The survey camera looks down through the belly and needs a seat that holds it square and keeps motor vibration, up to about 130 Hz, out of the pictures.

The camera's body is 127 x 94 x 52 mm with corners of radius 6. Its lens, 63 mm across, stands 21 mm out of the middle of the lower face. The seat goes on a flat plate, 120 mm across the aircraft and 122 mm along it, with a 68 mm hole for the lens. Four windows in the plate, 16 mm across the aircraft and 30 mm along it, have their centres 45 mm to either side of the middle and 26 mm ahead of it and behind. The aircraft's outer skin is 19 mm below the plate's top, and the lens must stay inside it. Two straps 16 mm wide go over the camera, 46 mm to either side of the middle, and down past its long sides 53 mm from the middle. Across the aircraft, along the camera's long side, there is 150 mm.

Cameras weigh 0.6 to 1.2 kg, and a landing may reach 10 g. Operators swap them in the field. One per aircraft, 2,000 a year.

Soft foam does the damping and the gripping at once, so the cradle is a single EVA moulding without clips.

The floor is 5 mm thick and stands on four feet. A thinner floor would damp less, but flat on the plate this one would miss the need too. About 5,500 mm² of it would lie between camera and plate. In a soft EVA of 0.5 MPa that makes 0.5 x 5,500 / 5 = 550 N/mm, on which cameras of 1.2 to 0.6 kg swing at 108 to 152 Hz. Vibration near 130 Hz would then be magnified, not kept out.

The feet are moulded with the floor and glued to the plate. They are 15 x 15 mm and 10 mm high, 28 mm to either side of the middle and 38 mm ahead of it and behind, where the plate is whole and the camera stands over all of each foot. They make 0.5 x 900 / 10 = 45 N/mm and 31 to 44 Hz, and let at most about an eighth of the vibration at 130 Hz through. Below 1.4 x 44 = 62 Hz they don't help, but the motors turn that slowly only when throttled right back.

The straps must be elastic, or they would bridge the feet. Their designer is asked for elastic ones, still 16 mm wide, that add at most 1 N/mm each to the feet's 45.

The lens ends 6 mm below the plate's top, 13 mm inside the skin, and still 3 mm inside if a landing presses the feet flat.

Round the floor stands a wall 12 mm high and about 6 mm thick. The pocket measures 125 x 92 mm, 2 mm less than the camera each way, so the foam squeezes it by 1 mm a side and it can't rattle. The pocket opens slightly upwards, which helps the camera in and the moulding off its core. The straps do the holding down.

The lens hole is 66 mm, 1.5 mm clear all round, so that the lens never touches foam. Outside, the cradle is 137 x 104 mm: inside the 150 mm, and just inside the straps. Its ends hang 8.5 mm over the plate's edges.

The model, in CadQuery:

```python
"""Camera cradle."""

import cadquery as cq

DRAFT = 1.0
LENS_HOLE = 68
CAMERA = (127, 94, 52)
CRADLE_FLOOR = 5
FOOT, FOOT_PITCH = (15, 10), (56, 76)  # width and height; pitch across the aircraft and along it


def level(z):
    return cq.Workplane("XY", origin=(0, 0, z))


def rounded_rect(width, height, radius):
    return cq.Sketch().rect(width, height).vertices().fillet(radius)


cradle = (
    level(0)
    .placeSketch(rounded_rect(CAMERA[0] + 10, CAMERA[1] + 10, 10))
    .extrude(CRADLE_FLOOR + 12, taper=DRAFT)
)
pocket = (
    level(CRADLE_FLOOR)
    .placeSketch(rounded_rect(CAMERA[0] - 2, CAMERA[1] - 2, 5))  # it grips the camera
    .extrude(12, taper=-DRAFT / 2)
)
cradle = cradle.cut(pocket).faces("<Z").workplane(origin=(0, 0, 0)).hole(LENS_HOLE - 2)

foot = (
    level(-FOOT[1])
    .placeSketch(rounded_rect(FOOT[0], FOOT[0], 2))
    .extrude(FOOT[1], taper=-DRAFT)  # small, tall feet keep the motors' vibration out
)
feet = level(0).rarray(*FOOT_PITCH, 2, 2).eachpoint(lambda loc: foot.val().moved(loc))

result = cradle.union(feet)
```
